Rear half of the left thigh's cover, please. Datum: the leg's middle line at knee height; x outward, y back, z up.

- Front half: meets you at y = 0, 87 mm wide at z = 179, 67 at z = 45. Four 2.9 mm tapping screws join the halves.
- Frame: two M3 threads at x = ±9.5, z = 150, in a face at y = 21.
- A 53 mm coupling passes the top, z = 179. Below z = 44 the knee drive needs the room.
- As the knee folds, the ankle's crank swings in from behind. It sweeps everything outward of x = 20.5 and behind y = 14, up to z = 148. Its rod, from x = 34 to 42, reaches higher: with the knee bent 165° and the toes 18° up, its front edge runs from y = 26.8 at z = 150 to y = 29.9 at z = 164.
- The folded calf comes in behind too. Between x = -24 and 25 its round back, 50 mm in radius, reaches y = 40 at z = 93.
- A cable of three 2.6 mm cores comes down the back. Hold it at (13.5, 33.5, 95) in a split grommet, 8.5 mm across and 6 long. From there it runs inside, and out again to the knee drive near x = -12, z = 55.
- A second such cable leaves the knee drive for the ankle at x = -36, y = 22, and goes in through the cover's inner side near z = 49.

It gets knocked in falls. 100 a year.

The crank decides the shape. I sink a hollow into the outer rear corner, from x = 19.5 outward and y = 12 back, up to z = 164. That leaves 1 mm beside the crank and 2 mm in front of it. The hollow has its own 2.2 mm wall, so the cover stays closed there.

The crank's rod sets the hollow's height. The crank alone would let it end at z = 150, but just above that the cover would stand at y = 27.4 beside the rod's inner edge, x = 34, and the rod comes to y = 26.8, so they would overlap by 0.6 mm. At z = 164 the cover stands at about y = 29.1 there and the rod at y = 29.9, so the rod passes about 0.8 mm behind it.

The cover ends at z = 44.5, over the knee drive. A 54 mm hole in the top passes the coupling.

The cable's eye grows out of the rear wall, with 1.5 mm round the grommet. Its 2.9 mm slit lets the cores in sideways, one at a time, so no plug has to pass. A window just below leads them inside, and one at the lower edge lets them out. The lower one runs on round the inner side to y = 13, and lets the ankle's cable in.

Two M3 screws hold the cover to the frame through 9 mm posts. The upper joining screws come from the front, the lower ones from behind.

With its hollow and eye it would need a costly mould, so it is printed in PA12.

The model, in CadQuery:

```python
"""Left thigh back."""

import math
import cadquery as cq

THIGH_TOP = 179
THIGH_NECK = 21
HUB_D = 53
WALL = 2.2
SEAM = 0.3
POST_D = 9
TIE_SEAT = 3
THIGH_ROWS = [(4, -30, 28, -44, 46, 3.2), (22, -32, 29, -44, 45, 3.2), (44, -37, 30, -44, 43, 3.2), (70, -38.5, 34, -44, 36, 3),
              (100, -40, 37.5, -44, 33, 2.8), (130, -42, 40.5, -44, 37, 2.5), (160, -43.5, 43, -44, 43, 2.2), (179, -43.5, 43.5, -43.5, 43.5, 2.1)]
HOLLOW_X, HOLLOW_Y, HOLLOW_Z, HOLLOW_R = 19.5, 12, (30, 164), 8  # open below; the crank and its rod fold into it at a deep bend of the knee
KNEE_PORT = ((13, 31), (38, 55), 4)
LEG_CAP_R = 43.5
LEAD_CORE, LEAD_GROMMET, LEAD_WALL = 2.6, 8.5, 1.5
GRIP_L, GRIP_PLAY = 6, 0.05
GRIP_AT, GRIP_HEADING, GRIP_SLIT = (13.5, 33.5, 95), cq.Vector(-1, -1, -10), cq.Vector(0, 1, 0)
THIGH_PORTS = [((6, 16.5), (74, 91), 4), ((-45, -11), (35, 58), 4)]  # x, z: the knee drive's cable goes in and out
FRONT_TIES = [(-33, 138), (33, 138)]  # x, z of the screws that come from the front
REAR_TIES = [(-32, 62), (23, 62)]
THIGH_MOUNTS = [(-9.5, 150), (9.5, 150)]


def holes(points, d, start, end):
    """Cylinders along y, from `start` to `end`, at the given x, z."""
    return cq.Workplane("XZ", origin=(0, start, 0)).pushPoints(points).circle(d / 2).extrude(start - end)


def block(xs, ys, zs):
    return (
        cq.Workplane("XY")
        .box(xs[1] - xs[0], ys[1] - ys[0], zs[1] - zs[0], centered=False)
        .translate((xs[0], ys[0], zs[0]))
    )


def even(rows, step=9):
    """Rows at even steps, on curves that pass through the given ones and never overshoot them."""
    steps = [math.hypot(b[0] - a[0], max(abs(v - u) for u, v in zip(a[1:5], b[1:5]))) for a, b in zip(rows, rows[1:])]
    rates = [[(v - u) / h for u, v in zip(a, b)] for a, b, h in zip(rows, rows[1:], steps)]
    slopes = [rates[0], *([2 * p * q / (p + q) if p * q > 0 else 0 for p, q in zip(a, b)] for a, b in zip(rates, rates[1:])), rates[-1]]
    out, count = [], min(max(round(sum(steps) / step), 8), 36)
    for i in range(count):
        s, k = i * sum(steps) / (count - 1), 0
        while k < len(steps) - 1 and s > steps[k]:
            s, k = s - steps[k], k + 1
        t, h = s / steps[k], steps[k]
        out.append([(1 + 2 * t) * (1 - t) ** 2 * a + t * (1 - t) ** 2 * h * p + t * t * (3 - 2 * t) * b + t * t * (t - 1) * h * q
                    for a, b, p, q in zip(rows[k], rows[k + 1], slopes[k], slopes[k + 1])])
    return out


def oval(z, x0, x1, y0, y1, n):
    """A closed section that is widest at y = 0."""
    def quarter(depth):
        fine = [cq.Vector((x1 - x0) / 2 * math.sin(t) ** (2 / n), depth * abs(math.cos(t)) ** (2 / n), 0)
                for t in (k * math.pi / 400 for k in range(201))]
        run = [0]
        for a, b in zip(fine, fine[1:]):
            run.append(run[-1] + (b - a).Length)
        points = []
        for k in range(7):
            s = run[-1] * k / 7
            i = sum(r <= s for r in run) - 1
            points.append(fine[i] + (fine[i + 1] - fine[i]) * ((s - run[i]) / (run[i + 1] - run[i])))
        return points

    half = [*quarter(y1), cq.Vector((x1 - x0) / 2, 0, 0), *reversed(quarter(y0))]
    points = [cq.Vector((x0 + x1) / 2 + s * p.x, p.y, z) for s, run in ((-1, half), (1, half[-2:0:-1])) for p in run]
    edge = cq.Edge.makeSpline(points[2:] + points[:2], periodic=True, parameters=list(range(len(points) + 1)))
    return cq.Wire.assembleEdges([edge])


def inner_rows(rows, low, high):
    """The room inside a skin. It ends `low` above its bottom and `high` under its top; less than 0 leaves that end open."""
    fine, inside = even(rows, 4), []
    for k, r in enumerate(fine):
        a, b = fine[max(k - 1, 0)], fine[min(k + 1, len(fine) - 1)]
        inside.append([r[0], *(r[i] + WALL * math.hypot(1, (b[i] - a[i]) / (b[0] - a[0])) * (1 if i % 2 else -1) for i in range(1, 5)), r[5]])

    def row_at(z):
        k = min(max(sum(r[0] <= z for r in inside), 1), len(inside) - 1)
        a, b = inside[k - 1], inside[k]
        return [u + (v - u) * (z - a[0]) / (b[0] - a[0]) for u, v in zip(a, b)]

    z0, z1 = rows[0][0] + low, rows[-1][0] - high
    return [row_at(z0), *(r for r in inside if z0 + 1 < r[0] < z1 - 1), row_at(z1)]


def skin(rows, step=18):
    return cq.Workplane(obj=cq.Solid.makeLoft([oval(*r) for r in even(rows, step)]))


def thigh_hollow(grow=0):
    return (
        block((HOLLOW_X - grow, 60), (HOLLOW_Y - grow, 80), (HOLLOW_Z[0] - grow, HOLLOW_Z[1] + grow))
        .edges("|X")
        .fillet(HOLLOW_R + grow)
    )


# The shell's room, less the posts for its screws
room = (
    skin(inner_rows(THIGH_ROWS, -1, WALL))
    .cut(holes(FRONT_TIES + REAR_TIES, POST_D, -100, 100))
    .cut(holes(THIGH_MOUNTS, POST_D, THIGH_NECK, 121))
    .cut(thigh_hollow(WALL))
)

# The rear half of the shell, open for the hip's hub above and the knee drive below
part = (
    skin(THIGH_ROWS)
    .cut(thigh_hollow())
    .cut(room)
    .cut(cq.Workplane("XY", origin=(0, 0, THIGH_TOP - 9)).circle((HUB_D + 1) / 2).extrude(10))
    .cut(block((-50, 50), (0, 60), (0, LEG_CAP_R + 1)))
    .cut(block((-200, 200), (-200, 0), (-450, 450)))
)

# Screw holes
part = (
    part.cut(holes(REAR_TIES, 6.4, TIE_SEAT, 100))
    .cut(holes(REAR_TIES, 3.2, -1, TIE_SEAT))
    .cut(holes(FRONT_TIES, 2.3, -TIE_SEAT, 11 - TIE_SEAT))
    .cut(holes(THIGH_MOUNTS, 6.4, THIGH_NECK + TIE_SEAT, 124))
    .cut(holes(THIGH_MOUNTS, 3.4, THIGH_NECK - 1, THIGH_NECK + TIE_SEAT))
)

# Cable ports
for xs, zs, radius in THIGH_PORTS:
    part = part.cut(block(xs, (THIGH_NECK, 60), zs).edges("|Y").fillet(radius))
ys, zs, radius = KNEE_PORT
part = part.cut(block((-60, -31), ys, zs).edges("|X").fillet(radius))

# The cores go in one by one through the slit; the grommet is then closed round them, pushed in and bonded.
grip = cq.Workplane(cq.Plane(origin=GRIP_AT, xDir=GRIP_SLIT.cross(GRIP_HEADING), normal=GRIP_HEADING))
part = (
    part.union(grip.circle(LEAD_GROMMET / 2 + LEAD_WALL).extrude(GRIP_L / 2, both=True))
    .cut(grip.circle(LEAD_GROMMET / 2 + GRIP_PLAY).extrude((3 * GRIP_L + 2) / 2, both=True))
    .cut(
        grip.moveTo(0, LEAD_GROMMET / 2)
        .rect(LEAD_CORE + SEAM, LEAD_GROMMET)
        .extrude((GRIP_L + 1) / 2, both=True)
    )
)

result = part
```
